An air tube runs along the outside of a waist belt before it drops to the wearer's leg. Something must hold it to the belt there.

1. The belt is webbing, 38 mm wide and 1.5 thick, and bends round the hip.
2. The tube is 6 mm across and lies along the belt's middle line. It must still slide lengthwise as the leg swings.
3. On the right side a 2.5 mm cable lies beside the tube, its axis 4.5 mm above the middle line. One design should serve both sides.
4. Arms brush against it, so it must be soft and lie low.
5. Make 40 a year.

A short strap of the same kind of webbing as the belt is soft, bends with it and can be sewn to it. I cut it 15 mm wide from 1.5 mm webbing and lay it across the belt from edge to edge.

In the middle it rises into a tunnel 6 mm high inside, just the tube's height, so the outside stands only 7.5 mm off the belt. The tunnel's roof is flat for 9 mm before it curves down. That leaves room for the cable beside the tube, so the same strap serves left and right. At each end about 7.5 mm lies flat on the belt for the stitches. Nothing clamps the tube, so it can slide.

CAD program (FreeCAD, mm):

```python
"""Tube keeper."""

import math
import FreeCAD as App
import Part
from FreeCAD import Vector

WEB_T = 1.5
BELT_W = 38
STRAP_W = 15
TUBE_D = 6


def polar(r, angle, x=0, y=0):
    return Vector(x + r * math.cos(math.radians(angle)), y + r * math.sin(math.radians(angle)), 0)


def runs(wheels):
    """Heading and length of each straight between two wheels."""
    found = []
    for (x0, y0, r0), (x1, y1, r1) in zip(wheels, wheels[1:]):
        far = math.hypot(x1 - x0, y1 - y0)
        found.append((math.degrees(math.atan2(y1 - y0, x1 - x0) - math.asin((r1 - r0) / far)), math.sqrt(far**2 - (r1 - r0) ** 2)))
    return found


def wraps(wheels):
    """The angle through which the strip turns on each wheel."""
    ways = [way for way, _ in runs(wheels)]
    return [(b - a) % 360 if r > 0 else -((a - b) % 360) for a, b, (_, _, r) in zip(ways, ways[1:], wheels[1:])]


def band(wheels, t):
    """The strip seen on edge."""
    ways, turns = [way for way, _ in runs(wheels)], wraps(wheels)
    on = lambda k, way, side: polar(wheels[k][2] + side, way - 90, *wheels[k][:2])
    edges = []
    for side in (-t / 2, t / 2):
        for k, way in enumerate(ways):
            edges.append(Part.makeLine(on(k, way, side), on(k + 1, way, side)))
        for k, turn in enumerate(turns):
            edges.append(Part.Arc(*(on(k + 1, ways[k] + f * turn, side) for f in (0, 0.5, 1))).toShape())
    edges.append(Part.makeLine(on(0, ways[0], -t / 2), on(0, ways[0], t / 2)))
    edges.append(Part.makeLine(on(-1, ways[-1], -t / 2), on(-1, ways[-1], t / 2)))
    return Part.Face(Part.Wire(Part.sortEdges(edges)[0]))


def mirrored(wheels):
    """The second half of a strip that is symmetric about x = 0."""
    return [(-x, y, r) for x, y, r in reversed(wheels)]


def keeper_wheels():
    half = [(-BELT_W / 2, WEB_T / 2, 0), (-11.5, 3, 2.25), (-4.5, TUBE_D - 2, -2.75)]
    return half + mirrored(half)


wheels = keeper_wheels()
width = STRAP_W
t = WEB_T

edge = band(wheels, t)
edge.translate(Vector(0, 0, -width / 2))

result = edge.extrude(Vector(0, 0, width))
Part.show(result)
```
